For the two driven wheels of a floor toy of up to 260 g we need tyres, 400,000 a year. They have an odd double duty. They must grip a smooth floor well enough to drive the toy, with a friction of about 0.6. But at a wall one of them has to skid in its rolling direction and let the drive unit swing round, without catching an edge on the floor or in carpet.

The hub is a finished part. Its seat is 11.3 mm across and 4.5 mm wide. Round its middle runs a ring 0.4 mm high, 2.2 mm wide at its foot and 1.2 mm at its top. The axle's centre is 8 mm above the floor. Beside the hub there is room for a tyre 5 mm wide in all.

Each tyre normally carries about 0.6 N, and 21 N when a child leans on the toy. No glue, please: tyres are pushed on by hand.

Grip without glue points to a soft, stretchy ring, so the tyre is moulded in TPE.

The axle height sets the outside at 16 mm. The tread is a full round of 2.25 mm radius across the 4.5 mm width. It touches the floor near its middle and has no shoulder to catch when the wheel skids and swings round.

The bore is 11 mm on an 11.3 mm seat, a stretch of nearly 3% that keeps the tyre from creeping round. A groove inside matches the hub's ring, 0.4 mm deep, and keeps the tyre from walking off sideways while it skids. TPE stretches over the ring by hand.

Over the groove 2.1 mm of rubber remains as a cushion under the 21 N load. At the sides the tyre thins to 0.25 mm, flush with the hub's faces. The mould parts round the middle of the tread.

The model, in build123d:

```python
"""Tyre."""

from build123d import *

WHEEL_D = 16
WHEEL_W = 4.5
RIM_D = 11
BEAD = [(0, -1.1), (0.4, -0.6), (0.4, 0.6), (0, 1.1)]

half, crown_r = WHEEL_W / 2, (WHEEL_D - WHEEL_W) / 2
with BuildPart() as tyre:
    with BuildSketch(Plane.XZ):
        with BuildLine():
            Polyline((crown_r, half), (RIM_D / 2, half), *[(RIM_D / 2 + out, z) for out, z in BEAD[::-1]], (RIM_D / 2, -half), (crown_r, -half))
            ThreePointArc((crown_r, -half), (WHEEL_D / 2, 0), (crown_r, half))
        make_face()
    revolve(axis=Axis.Z)

result = tyre.part
```
